A 400 W servo motor drives a toothed belt inside a robot's elbow. We need the part that carries the motor on four posts and lets it be moved to tension the belt.

Datum is the motor's axis; +x is the direction that tightens. The posts have M5 threads at x ±13, y ±37. The motor has a 50 mm pilot, 3 mm high, and four 4.5 mm holes on a 70 mm circle at 45°. Its pulley, 43 mm across, passes through to the other side. The motor needs 2 mm of travel each way. An M4 adjusting screw pushes toward +x along y = −37, from a block whose face is at x = −33.7.

Housing walls are at y 45 and −55. Bosses of 19 mm diameter stand at (36.3, 40) and (36.3, −50). The belt pulls with about 400 N. 400 a year.

All the features lie in one plane, so this is a laser-cut plate: S235, 4.76 mm thick, zinc-plated. That thickness gives the M4 motor screws almost seven turns of thread, tapped in a jig, so no nuts are needed behind the motor.

A 50.4 mm opening clears the pilot and lets the pulley through. The four slots are 5.5 mm wide and run 2 mm each way along x, so they guide the motor as well as let it move; the M5 screws then lock it.

On the −x side the edge is straight for its full height, at x = −31. The adjusting screw meets it squarely at y = −37, in line with the lower slots, across a gap of 2.7 mm. On the +x side the corners are cut back at a slant, to pass the two bosses at full travel. The plate reaches y ±43, 2 mm inside the nearer wall.

CAD program (FreeCAD, mm):

```python
"""J4 motor plate."""

import math
import FreeCAD as App
import Part
from FreeCAD import Vector


def polar(r, angle, x=0, y=0):
    return x + r * math.cos(math.radians(angle)), y + r * math.sin(math.radians(angle))


def ring(d, count, start=0):
    """Spots on a bolt circle."""
    return [polar(d / 2, start + 360 * k / count) for k in range(count)]


def four(a, b, x=0, y=0):
    """The corners of a by b."""
    return [(x + a / 2, y - b / 2), (x + a / 2, y + b / 2), (x - a / 2, y + b / 2), (x - a / 2, y - b / 2)]


def spans(circles):
    """The straight runs of a band that is laid anticlockwise round circles (x, y, r)."""
    runs = []
    for (x0, y0, r0), (x1, y1, r1) in zip(circles, circles[1:] + circles[:1]):
        out = math.degrees(math.atan2(y1 - y0, x1 - x0) - math.acos((r0 - r1) / math.hypot(x1 - x0, y1 - y0)))
        runs.append((polar(r0, out, x0, y0), polar(r1, out, x1, y1), out))
    return runs


def wrap(circles):
    """The face inside that band."""
    runs, edges = spans(circles), []
    for (x, y, r), (_, arrive, a), (leave, onward, b) in zip(circles, runs[-1:] + runs, runs):
        turn = (b - a) % 360
        middle = polar(r, a + turn / 2, x, y)
        edges.append(Part.Arc(Vector(*arrive), Vector(*middle), Vector(*leave)).toShape())
        edges.append(Part.makeLine(Vector(*leave), Vector(*onward)))
    return Part.Face(Part.Wire(edges))


PILOT = 50
MOTOR_SPOTS = ring(70, 4, 45)
MOTOR_SCREW = 4
PLATE_T = 4.76
J4_PLATE_SPOTS = four(26, 74)


def slots(spots):
    """For M5, with 2 of travel each way."""
    return [[(x + 2, y, 2.75), (x - 2, y, 2.75)] for x, y in spots]


outline = [(25, -25, 6), (25, 25, 6), (15, 37, 6), (-28, 40, 3), (-28, -40, 3), (15, -37, 6)]
plate = wrap(outline).extrude(Vector(0, 0, PLATE_T))

openings = [Part.makeCylinder((PILOT + 0.4) / 2, PLATE_T + 2, Vector(0, 0, -1))]
for slot in slots(J4_PLATE_SPOTS):
    openings.append(wrap(slot).translated(Vector(0, 0, -1)).extrude(Vector(0, 0, PLATE_T + 2)))

# motor screws
drilled = [Part.makeCylinder(MOTOR_SCREW / 2, PLATE_T + 2, Vector(x, y, -1)) for x, y in MOTOR_SPOTS]

result = plate.cut(openings + drilled)
Part.show(result)
```
